To turn a robot's forearm, a 750 W motor drives a 40-tooth gear of module 1.5 on 48 mm centres, inside a sealed grease room. Counted from the motor's face, its 19 mm shaft has a shoulder at 5 mm and ends at 35 mm, with a 6 mm key and an M6 thread for an end washer; the gear's teeth lie between 20 and 34 mm, and the bore round the pinion is 42 mm wide and 40 mm deep. Expect 4.2 N m at starts, 4,200 rpm at most, frequent reversals, and 300 pieces a year.

Centres of 48 mm at module 1.5 make 64 teeth in all, so the pinion has 24. It measures 39 mm over the tips, and clears its bore by 1.5 mm.

The shaft is thick for so small a gear. Over the keyway 3.8 mm of metal remains below the tooth roots. The tooth force is 4.2 / 0.018 = 233 N, about 33 MPa in bending, so that is enough.

The teeth lie over the shaft, so the bore runs straight through. The pinion is 30.5 mm long and stands 0.5 mm past the shaft's end, where the washer clamps it to the shoulder. Teeth 16 mm wide cover the gear's 14 mm even if the parts sit slightly off. Behind them a plain 30 mm hub reaches the shoulder.

Reversals make backlash matter. The tempered 42CrMo4 blank is turned, broached and ground before hobbing, so the teeth are true to the bore and nothing distorts them later.

CAD program (CadQuery, mm):

```python
"""Roll pinion. Its toothed end is z = 0, 35.5 mm from the motor's face, and +z points to the motor."""

import math
import cadquery as cq

MODULE4 = 1.5
PINION4_TEETH = 24
GEAR4_WIDE = 14
BACKLASH = 0.05                         # off each tooth


def polar(r, angle):
    return r * math.cos(math.radians(angle)), r * math.sin(math.radians(angle))


def gear_outline(module, teeth):
    """Involute teeth of 20 degrees, the first one on +x."""
    pitch_r, angle = module * teeth / 2, math.radians(20)
    base, tip, root = pitch_r * math.cos(angle), pitch_r + module, pitch_r - 1.25 * module
    involute = lambda a: math.tan(a) - a
    half = lambda r: math.degrees((math.pi * module / 2 - BACKLASH) / (2 * pitch_r) + involute(angle) - involute(math.acos(min(base / r, 1))))
    start = max(base, root + 0.3 * module)
    middle = (start + tip) / 2
    toe = half(start) + math.degrees(0.2 * module / root)
    outline = cq.Workplane("XY").moveTo(*polar(root, toe - 360 / teeth))
    for k in range(teeth):
        at = 360 * k / teeth
        outline = (
            outline
            .lineTo(*polar(root, at - toe))
            .lineTo(*polar(start, at - half(start)))
            .threePointArc(polar(middle, at - half(middle)), polar(tip, at - half(tip)))
            .threePointArc(polar(tip, at), polar(tip, at + half(tip)))
            .threePointArc(polar(middle, at + half(middle)), polar(start, at + half(start)))
            .lineTo(*polar(root, at + toe))
        )
    return outline.close()


SHAFT_SHOULDER = 5
SHAFT_D = 19
SHAFT_LONG = 35
KEY = 6
KEYWAY_TOP = SHAFT_D / 2 + 2.5 + 0.3

PINION4_LONG, PINION4_WIDE = SHAFT_LONG - SHAFT_SHOULDER + 0.5, GEAR4_WIDE + 2
HUB_R = 15

keyway = cq.Workplane("XY", origin=(0, 0, -1)).center(KEYWAY_TOP / 2, 0).rect(KEYWAY_TOP, KEY).extrude(PINION4_LONG + 2)

gear = (
    gear_outline(MODULE4, PINION4_TEETH)
    .extrude(PINION4_WIDE)
    .union(cq.Workplane("XY").circle(HUB_R).extrude(PINION4_LONG))
    .cut(cq.Workplane("XY").circle(SHAFT_D / 2).extrude(PINION4_LONG))
    .faces(">Z").edges(cq.selectors.RadiusNthSelector(0)).chamfer(0.5)
    .cut(keyway)
)

result = gear
```
